A small electronics box hangs under the tank of a spraying drone, open side down. It needs its lid, 20,000 a year.

Seen from the middle of the opening, the box measures 150 by 70 mm outside, with 8 mm corners. A sponge frame of the same outline, 3.5 mm wide and 2 mm thick, goes between box and lid and should end up 1.4 mm thick. For that, four posts with pilot holes for 2.9 mm screws stand 1.4 mm proud of the rim, at 42 mm along and 38.5 mm across. Three cable grommets end flush with the rim.

Nothing limits you below. The lid gets pesticide drips, mud and a hose every evening, and comes off when the board is serviced.

The lid has one task, to press the sponge evenly, so it is a flat plate with the box's outline, 150 by 70 mm. I mould it in PA6-GF30, which is stiff and doesn't corrode, 3 mm thick and without ribs, so that mud finds no pockets.

The posts lie outside the box's edge. Four round ears, 11 mm across, reach out to them, with 3.4 mm holes for the 2.9 mm screws. The screws thus stay outside the seal and need no sealing of their own. The ears stop hard on the posts, which sets the sponge at 1.4 mm however tight the screws are.

All edges slope by 10 degrees, so the lid leaves the mould easily and water runs off. The sprue stands in the middle of the outer face, clear of the sealing face.

The ends reach 33 mm past the screws. There the sponge is squeezed least, and the wash test should look there first.

CAD program (build123d, mm):

```python
"""Spray lid. z = 0 presses the seal and stops on the box's posts."""

import math
from build123d import *

DRAFT = 1
X = Vector(1, 0, 0)
Z = Vector(0, 0, 1)
SPRAY_BOX = (150, 70, 44)
LID_T = 3
LID_SCREWS = [(x, y) for x in (-42, 42) for y in (-38.5, 38.5)]
UP = (Align.CENTER, Align.CENTER, Align.MIN)
CUT = Mode.SUBTRACT


def tan(angle):
    return math.tan(math.radians(angle))


def aimed(point, direction):
    return Plane(point, z_dir=direction).location


def oblong(w, h, r, plane=Plane.XY):
    with BuildSketch(plane) as sketch:
        RectangleRounded(w, h, r) if r else Rectangle(w, h)
    return sketch.sketch


def posts(spots, d, z0, z1, mode=Mode.ADD, draft=DRAFT):
    """Bosses or cored holes, d across at z0, that narrow toward z1."""
    height = abs(z1 - z0)
    with Locations(*[aimed((x, y, z0), Z * (z1 - z0)) for x, y in spots]):
        Cone(d / 2, d / 2 - height * tan(draft), height, align=UP, mode=mode)


def pads(spots, w, h, r, height, mode=Mode.ADD, draft=DRAFT):
    """Ribs, pads or pockets, w by h at their spots, that narrow over their height."""
    less = abs(height) * tan(draft)
    with BuildPart(mode=Mode.PRIVATE) as one:
        if draft > 0:
            extrude(oblong(w, h, r, Plane((0, 0, 0), X, Z * height)), abs(height), taper=draft)
        else:
            extrude(oblong(w - 2 * less, h - 2 * less, r - less, Plane(Z * height, X, Z * -height)), abs(height), taper=-draft)
    with Locations(*spots):
        add(one.part, mode=mode)


def pad(w, h, r, z0, z1, x=0, y=0, mode=Mode.ADD, draft=DRAFT):
    pads([(x, y, z0)], w, h, r, z1 - z0, mode, draft)


w, h, deep = SPRAY_BOX
with BuildPart() as lid:
    pad(w, h, 8, 0, -LID_T, draft=10)
    posts(LID_SCREWS, 11, 0, -LID_T, draft=10)
    posts(LID_SCREWS, 3.4, 0, -LID_T, CUT)

result = lid.part
```
